- Job: carry a servo motor on the end of a robot's shoulder reducer, centred on the reducer's axis, and close the grease space. The flat joints to case and motor get liquid sealant.
- Reducer case, datum its end face: 296 mm across, with a 230 mm opening and 24 M12 threads on a 255 mm circle. Inside, the output turns 30 mm below this face.
- Motor: 175 mm square flange, 114.3 mm pilot 5 mm high, four M12 screws on a 200 mm circle that reach 15 mm past the flange. Its face must stand 14 mm outside the datum.
- A 56 mm input gear on the motor shaft passes through the middle.
- Load: 47 kg of overhung motor and 96 N m of peak torque, before losses.
- Fresh grease must go in from outside with the motor in place, through an M10 x 1 nipple.
- 200 a year.

The two screw circles and two pilots share one axis, so I turn the ring from C45 and then drill it. Both pilots can be cut in one clamping.

The 14 mm between the faces is too thin for the motor's threads. A spigot 16 mm long enters the 230 mm opening with 0.08 mm of play. It centres the ring and brings the thickness to 30 mm. The M12 threads are then 18 mm deep and stay blind, so no grease follows the screws. The spigot still ends 14 mm short of the turning output.

The outside is 290 mm, just inside the case. Twenty-four 13.5 mm holes match the case's threads.

The grease port goes right through at 103 mm radius. That is outside the motor's flat side at 87.5 mm and inside the spigot's edge at 115 mm, so a grease gun reaches it and the grease arrives within the case.

The part in FreeCAD (millimetres):

```python
"""Shoulder ring."""

import math
import FreeCAD as App
import Part
from FreeCAD import Vector

Z = Vector(0, 0, 1)
PILOT_PLAY = 0.08
LEAD = 1  # lead-in chamfer
PITCH = {3: 0.5, 4: 0.7, 5: 0.8, 6: 1, 8: 1.25, 10: 1.5, 12: 1.75, 16: 2, 20: 2.5}
CLEARANCE = {3: 3.4, 4: 4.5, 5: 5.5, 6: 6.6, 8: 9, 10: 11, 12: 13.5, 16: 17.5, 20: 22}  # ISO 273

MOTOR_PILOT, MOTOR_SCREWS = 114.3, (12, 200, 4)
SHOULDER_MOUTH = 230
RING_R, RING_THICK, RING_SPIGOT, RING_SCREWS, RING_NIPPLE_R = 145, 14, 16, (12, 255, 24), 103  # the ring carries the motor on the reducer's case


def circle_of(at, pattern, start=0.5):
    """The points of a screw circle; start is in pitches."""
    _, d, count = pattern
    turns = [2 * math.pi * (k + start) / count for k in range(count)]
    return [at + Vector(d / 2 * math.cos(t), d / 2 * math.sin(t), 0) for t in turns]


def tapped(points, size, depth):
    """Holes with their mouths at points, tapped to depth and drilled three pitches further."""
    pitch = PITCH[size]
    core = round((size - pitch) * 10 + 0.01) / 20
    tools = []
    for p in points:
        thread = Part.makeCylinder(size / 2, depth, p, -Z)
        drill = Part.makeCylinder(core, 3 * pitch, p - Z * depth, -Z)
        tip = Part.makeCone(core, 0, 0.6 * core, p - Z * (depth + 3 * pitch), -Z)
        tools.append(thread.multiFuse([drill, tip]).removeSplitter())
    return tools


def clear(points, size, depth):
    return [Part.makeCylinder(CLEARANCE[size] / 2, depth, p, -Z) for p in points]


def ports(points, depth):
    """Grease ports for plugs and nipples, M10 x 1."""
    return [Part.makeCylinder(10 / 2, depth, p, -Z) for p in points]


RING_PILOT_R = (SHOULDER_MOUTH - PILOT_PLAY) / 2
RING_NIPPLE = Vector(0, -RING_NIPPLE_R, RING_THICK)

flange = Part.makeCylinder(RING_R, RING_THICK)
spigot = Part.makeCylinder(RING_PILOT_R, RING_SPIGOT, Vector(0, 0, -RING_SPIGOT))
bore = Part.makeCylinder(MOTOR_PILOT / 2, RING_THICK + RING_SPIGOT + 2, Vector(0, 0, -RING_SPIGOT - 1))
piece = flange.fuse(spigot).removeSplitter().cut(bore)

# lead-ins on the round edges of both end faces
ends = [e for e in piece.Edges
        if min(abs(e.CenterOfMass.z - RING_THICK), abs(e.CenterOfMass.z + RING_SPIGOT)) < 1e-3]
piece = piece.makeChamfer(LEAD, ends)

RING_HOLES = [
    *clear(circle_of(Z * RING_THICK, RING_SCREWS), 12, RING_THICK),
    *tapped(circle_of(Z * RING_THICK, MOTOR_SCREWS), 12, 18),
    *ports([RING_NIPPLE], RING_THICK + RING_SPIGOT),
]

result = piece.cut(RING_HOLES)
Part.show(result)
```
